A delivery robot's upper door is a moulded ABS shell that slides down to open. A lock bolt stops it. This part, inside the door, takes the bolt's force: 500 N when someone leans on the door. It should also stiffen the door's front against being pulled outward off the bolt.

Datum: the bolt's axis, and the inside of the door's front wall.

- Bolt: 8 mm across, 10 mm off the door's middle, its tip 1 mm from the wall.
- Door: six bosses 16 mm above the bolt's axis, 50 mm apart and centred on the door. Each is 8 across and 4 high, with an M3 threaded insert.
- The wall is flat for 270 mm.
- A rib lies 26.8 mm above the axis.
- Another door passes 9 mm behind the wall.
- The bolt must slide in and out without rubbing.
- 5 to 40 °C; ABS grows more than metal.

Volume: 3,000 a year.

Screws alone would load the inserts sideways, so the bosses themselves should take the force. I choose a bar of 6061-T6, 20 x 6, over the whole 270 mm of flat wall, where it also stiffens the door.

Six sockets, 8.4 wide and 3 deep, fit over the bosses. If the worst boss takes a third of 500 N, that is 167 N on 38 mm² round its insert, 4.4 MPa. Even with the bar held only at its outer bosses, 31 N m on 380 mm³ gives 82 MPa.

The bar starts 1 mm from the wall and ends at 7, so the bolt overlaps it by 6 mm and the other door clears it by 2. Its lower edge is 2 mm above the bolt, which therefore slides free.

Sockets and screw holes are slots, with 0.7 mm of play each way along the bar. Over 20 K the outer bosses shift by about 0.17. Pockets 1.7 deep sink the M3 heads below the back face. The bar is sawn, milled, tumbled and anodised.

The part in FreeCAD (millimetres):

```python
"""Lock strike. A bar across the upper door, over the lock's bolt. Its sockets share the bolt's force among the door's bosses, and it keeps the door from bowing off the bolt.

The origin is at the door's middle, where the bosses end: 4 mm from the inside of the front wall and 16 mm above the bolt's axis. x runs along the bar, y down, and z away from the wall."""

import FreeCAD as App
import Part
from FreeCAD import Vector

WIDTH = 420
CORNER = 75
LEAD_IN = 0.5
STRIKE_L = WIDTH - 2 * CORNER
STRIKE_H = 20
STRIKE_T = 6
STRIKE_BOSSES = 6
STRIKE_PITCH = 50
STRIKE_FLOAT = 0.5
STRIKE_SOCKET = (8.4, 3)
STRIKE_POCKET = (6.5, 1.7)
STRIKE_BACK = STRIKE_T - STRIKE_SOCKET[1]
STRIKE_X = [(k - (STRIKE_BOSSES - 1) / 2) * STRIKE_PITCH for k in range(STRIKE_BOSSES)]
CLEARANCE = {2.9: 3.2, 3: 3.4, 3.5: 3.9, 4: 4.5, 5: 5.5, 6: 6.6}


def slot(x, z, wide, deep):
    r = wide / 2
    left, right = x - STRIKE_FLOAT, x + STRIKE_FLOAT  # the door shrinks and grows along these
    a, b = Vector(left, -r, z), Vector(right, -r, z)
    c, d = Vector(right, r, z), Vector(left, r, z)
    outline = Part.Wire([
        Part.LineSegment(a, b).toShape(),
        Part.Arc(b, Vector(right + r, 0, z), c).toShape(),
        Part.LineSegment(c, d).toShape(),
        Part.Arc(d, Vector(left - r, 0, z), a).toShape(),
    ])
    return Part.Face(outline).extrude(Vector(0, 0, deep))


front = -STRIKE_SOCKET[1]
strike = Part.makeBox(STRIKE_L, STRIKE_H, STRIKE_T, Vector(-STRIKE_L / 2, -STRIKE_H / 2, front))
for z, wide, deep in ((front, *STRIKE_SOCKET), (front, CLEARANCE[3], STRIKE_T), (STRIKE_BACK - STRIKE_POCKET[1], *STRIKE_POCKET)):
    for x in STRIKE_X:
        strike = strike.cut(slot(x, z, wide, deep))

# the sockets' mouths: every edge on the front that is shorter than the bar's own
mouths = [e for e in strike.Edges if abs(e.CenterOfMass.z - front) < 1e-4 and e.Length < STRIKE_H - 1]
strike = strike.makeChamfer(LEAD_IN, mouths)

result = strike
Part.show(result)
```
